We need the lid that closes a micro servo from below. It also keeps the motor and circuit board from dropping and clamps the lead. Heights run from a plane 3.5 mm below the case rim it closes; x and y start at the middle of the case, x towards the lead.

The rim measures 22.7 × 12.0 mm, with 1.1 mm walls round the board's bay. Inside, that bay runs from x -1.1, where a wall parts it from the motor, to x 10.25, and from y -4.9 to 4.9, less a post of 1.3 mm radius round each screw. The motor stands at x -6.2: its can is 10 mm across, 8 over flats facing ±x, and ends at z 1.6, with a 3.6 mm bearing boss down to z 1.2. It weighs 2.8 g and is already a press fit. Its two solder tabs, at y ±2.6, also reach down to z 1.2, and from each a 0.5 mm wire runs along the lid's floor to the board. The board's underside is at z 4.3, from x -0.95 to 10.1. The flat lead, 2.7 × 0.9 mm, leaves at z 3.3 through the +x end.

Four 1.0 mm screws at (±9.85, ±4.5) have 1.8 mm heads, 0.45 high, seated at z 0.8. The chassis floor is at z -1.7. Dust is expected, water isn't. Yearly need: 200,000.

The lid carries little load, so moulded ABS with a 1.0 mm floor is enough, and that floor clears the motor's bearing boss by 0.2 mm.

Two small pips under the can stand 0.04 mm higher than its end. They crush as the screws close, but make up for only 0.04 mm of error in height. If the parts leave a wider gap, the press fit alone holds the motor, and the pips just limit how far it can drop. Three lips rise 0.7 mm into the case with 0.05 mm of side play. They locate the lid and stop 0.1 mm under the board, which is then trapped without being bent.

The corners are notched 0.8 mm deep, so the screw heads stay above the base. From each head a post runs up to the rim, with a 1.15 mm clearance hole. At the lead's exit a rounded ridge presses 0.1 mm into the cores from below. The gate lies in a 0.2 mm dimple, so its stub can't stand proud of the base.

The part in CadQuery (millimetres):

```python
"""Bottom cover."""

import math
import cadquery as cq

length, width, corner_r = 22.5, 11.8, 0.5
wall, draft, edge_r = 1.0, 0.5, 0.2
low_seam = 3.5
high_seam = 13.0
seam_break = 0.1
lead_in = 0.3
lip_play = 0.05
clear = 0.2  # between the case and what must not touch it
room_corner_r, inner_r = 0.4, 0.25
out_x, centres = 5.1, 6.4
pin_x = out_x - centres
dimple_d = 1.8
dimple_depth = 0.2
notch, notch_depth = 2.7, 0.8
screw_x = 9.85
screw_y = 4.5
post_r = 1.3
step_r = 2.2
screw_hole = 1.15
channel = 1.0
end_play = 0.1
crush, crush_r = 0.04, 0.2  # crush pips, which take out the play under the motor
motor_centres = 4.9
motor_x = pin_x - motor_centres
motor_d, motor_flats, can_length, can_edge, motor_z = 10.0, 8.0, 10.6, 0.6, 12.2
seat_gap = 0.04
motor_end = motor_z - can_length
divider = 1.1  # the wall between motor and board
bay_x = motor_x + motor_flats / 2 + divider
board_z = 4.3
rest_width = 2.0
base_gate_x = 3.0
core_d, lead_z = 0.9, 3.3
ridge_r = 0.3
lead_grip = 0.1
lean = math.tan(math.radians(draft))
screw_places = [(sx * screw_x, sy * screw_y) for sx in (-1, 1) for sy in (-1, 1)]
bay_posts = [(x, y) for x, y in screw_places if x > 0]


def polar(r, angle):
    return r * math.cos(angle), r * math.sin(angle)


def is_level(edge, z):
    """Whether the edge lies level at height z."""
    return all(abs(edge.positionAt(t).z - z) < 1e-4 for t in (0, 0.4, 1))


def rounded_rect(x, y, r):
    return cq.Sketch().rect(x, y).vertices().fillet(r)


def room_outline(inset=0.0, posts=post_r, start_x=wall - length / 2, corner=room_corner_r):
    """The plan inside the walls, between the screw posts."""
    end_x = length / 2 - wall
    return (
        cq.Sketch()
        .push([((start_x + end_x) / 2, 0)])
        .rect(end_x - start_x - 2 * inset, width - 2 * (wall + inset))
        .reset()
        .push(screw_places)
        .circle(posts + inset, mode="s")
        .reset()
        .clean()
        .vertices()
        .fillet(corner)
    )


def pocket(posts, mouth_z, floor_z):
    """The room that a core leaves, rounded round its floor."""
    shrink = lean * (mouth_z - floor_z)
    floor = room_outline(shrink, posts, corner=room_corner_r - shrink)
    mouth = room_outline(posts=posts).moved(cq.Location((0, 0, mouth_z - floor_z)))
    return (
        cq.Workplane("XY", origin=(0, 0, floor_z))
        .placeSketch(floor, mouth)
        .loft()
        .faces("<Z")
        .edges()
        .fillet(inner_r)
    )


def motor_seat(z, height, play=0.0):
    plane = cq.Workplane("XY", origin=(motor_x, 0, z))
    flats = plane.rect(motor_flats + 2 * play, 2 * motor_d).extrude(height)
    return (
        cq.Workplane("XY", origin=(motor_x, 0, z))
        .circle(motor_d / 2 + play)
        .extrude(height)
        .intersect(flats)
    )


def screw_channel(y, z, height):
    """The two screw holes beside the motor lie open to its pocket."""
    angle = math.degrees(math.atan2(-y, motor_x + screw_x))
    return (
        cq.Workplane("XY")
        .box(2 * channel, channel, height, centered=(False, True, False))
        .rotate((0, 0, 0), (0, 0, 1), angle)
        .translate((-screw_x, y, z))
    )


def lead_notch():
    """The slot for the flat lead. A ridge of the middle case and one of the bottom cover pinch it"""
    return (
        cq.Workplane("XZ", origin=(length / 2 - wall / 2, 0, lead_z))
        .rect(2 * wall, core_d)
        .extrude((3 * core_d + 0.1) / 2, both=True)
        .pushPoints([(0, side * (core_d / 2 - lead_grip + ridge_r)) for side in (-1, 1)])
        .circle(ridge_r)
        .cutThruAll()
    )


step_z, lip_z = motor_end - clear, board_z - end_play
flare = lean * (high_seam - 2 * low_seam)  # its rim is flush with the middle case
cover = (
    cq.Workplane("XY")
    .placeSketch(rounded_rect(length + 2 * flare, width + 2 * flare, corner_r + flare))
    .extrude(low_seam, taper=-draft)
    .faces(">Z")
    .edges()
    .chamfer(seam_break)
)
corner_notch = rounded_rect(2 * notch, 2 * notch, post_r)
notches = (
    cq.Workplane("XY")
    .placeSketch(
        *[
            corner_notch.moved(cq.Location((math.copysign(length / 2, x), math.copysign(width / 2, y), 0)))
            for x, y in screw_places
        ]
    )
    .extrude(notch_depth)
)
cover = cover.cut(notches)


def on_rim(edge):
    middle = edge.positionAt(0.5)
    outside = abs(middle.x) > length / 2 - edge_r or abs(middle.y) > width / 2 - edge_r
    return is_level(edge, notch_depth) and outside


cover = cover.edges().filter(lambda e: is_level(e, 0) or on_rim(e)).fillet(edge_r)

# The gate lies in a dimple of the underside
cover = cover.cut(cq.Workplane("XY", origin=(base_gate_x, 0, 0)).circle(dimple_d / 2).extrude(dimple_depth))

# Tray. Two crush pips on its corner steps back the motor from below
cover = cover.cut(pocket(step_r, low_seam, wall))
bay_steps = cq.Workplane("XY", origin=(0, 0, step_z)).pushPoints(bay_posts).circle(step_r).extrude(low_seam)
tray = (
    cq.Workplane("XY", origin=(0, 0, step_z))
    .placeSketch(room_outline())
    .extrude(low_seam)
    .union(motor_seat(step_z, low_seam, seat_gap))
    .union(screw_channel(-screw_y, step_z, low_seam))
    .union(screw_channel(screw_y, step_z, low_seam))
    .cut(bay_steps)
)
cover = cover.cut(tray)
toward_post = math.atan2(screw_y, -screw_x - motor_x)
for side in (-1, 1):
    x, y = polar(motor_d / 2 - can_edge, side * toward_post)
    pip = cq.Solid.makeCone(2 * crush_r, crush_r, clear + crush)
    cover = cover.union(cq.Workplane(obj=pip).translate((motor_x + x, y, step_z)))

# Three lips enter the middle case and shut the board in under its ledges
lip_rounds = (
    cq.Workplane("XY", origin=(0, 0, low_seam))
    .pushPoints(bay_posts)
    .circle(step_r)
    .extrude(lip_z - low_seam)
)
lips = (
    cq.Workplane("XY", origin=(0, 0, low_seam))
    .placeSketch(room_outline(lip_play, start_x=bay_x))
    .extrude(lip_z - low_seam)
    .intersect(lip_rounds)
)
rest = cq.Workplane("XY", origin=(bay_x + lip_play, 0, wall)).box(
    wall, rest_width, lip_z - wall, centered=(False, True, False)
)
cover = cover.union(lips).union(rest)
cover = cover.edges().filter(lambda e: is_level(e, lip_z)).chamfer(lead_in / 2)

screw_holes = (
    cq.Workplane("XY", origin=(0, 0, notch_depth))
    .pushPoints(screw_places)
    .circle(screw_hole / 2)
    .extrude(low_seam)
)
cover = cover.cut(screw_holes).cut(lead_notch())

result = cover
```
